- The standing half of a breaker pole's main contact, 1600 A. It is silver-brazed by induction to the flat face of a copper bar 40 mm wide.
- Datum: the middle of the contact field on that face.
- Six moving tips of silver-nickel meet it, at 6.3, 12.6 and 18.9 mm either side of the middle. Each is 5.6 wide, 8 high and crowned, and presses with 60 N while it rolls and wipes a little up and down.
- The tips' crowns stop 3 mm ahead of the copper.
- A separate arcing contact, 10 high, is centred 14 mm above. It opens last, so little arcing reaches this part.
- Faults: 24 kA peak through each tip.
- 12,000 a year.

Six tips in one row can share one bar, which is simpler to place than six pads. The outermost tip ends at 18.9 + 2.8 = 21.7 mm from the middle, so the bar is 43.8 mm long and overhangs the copper by 1.9 mm at each end.

It is 10 mm high: 1 mm more than the tips above and below for the wipe, and 4 mm clear of the arcing contact. The 3 mm thickness follows from where the tips stop.

Silver-tin oxide resists welding and conducts well; against silver-nickel under fault current it still has to be tested. The block is pressed from powder through its thickness and sintered, which suits a plain shape at 12,000 a year. Corners are rounded to 1 mm, and the front edges have a 0.4 mm chamfer.

Braze wets silver-tin oxide poorly: a block of it right through could come off the copper. So the rear 0.4 mm of the 3 mm is fine silver, pressed and sintered in one piece with the rest. That leaves 2.6 mm of silver-tin oxide in front for wear.

The part in OpenSCAD (millimetres):

```openscad
// Fixed contact. Silver-tin oxide; the rear 0.4, from z = 0, is fine silver for the braze.

$fn = 96;

TIP_T = 3;
FIXED_TIP_H = 10;
FINGER_T = 6;
FINGER_PITCH = 6.3;
FINGER_X = [for (k = [-3:3]) k * FINGER_PITCH];
CORNER_R = 1;
CHAMFER = 0.4;

width = FINGER_X[len(FINGER_X) - 1] * 2 + FINGER_T;

// A centred block with rounded corners and a chamfered top edge.
module tip(w, h, t, r, c) {
    hull()
        for (x = [-1, 1], y = [-1, 1])
            translate([x * (w / 2 - r), y * (h / 2 - r), 0]) {
                cylinder(h = t - c, r = r);
                cylinder(h = t, r = r - c);
            }
}

tip(width, FIXED_TIP_H, TIP_T, CORNER_R, CHAMFER);
```
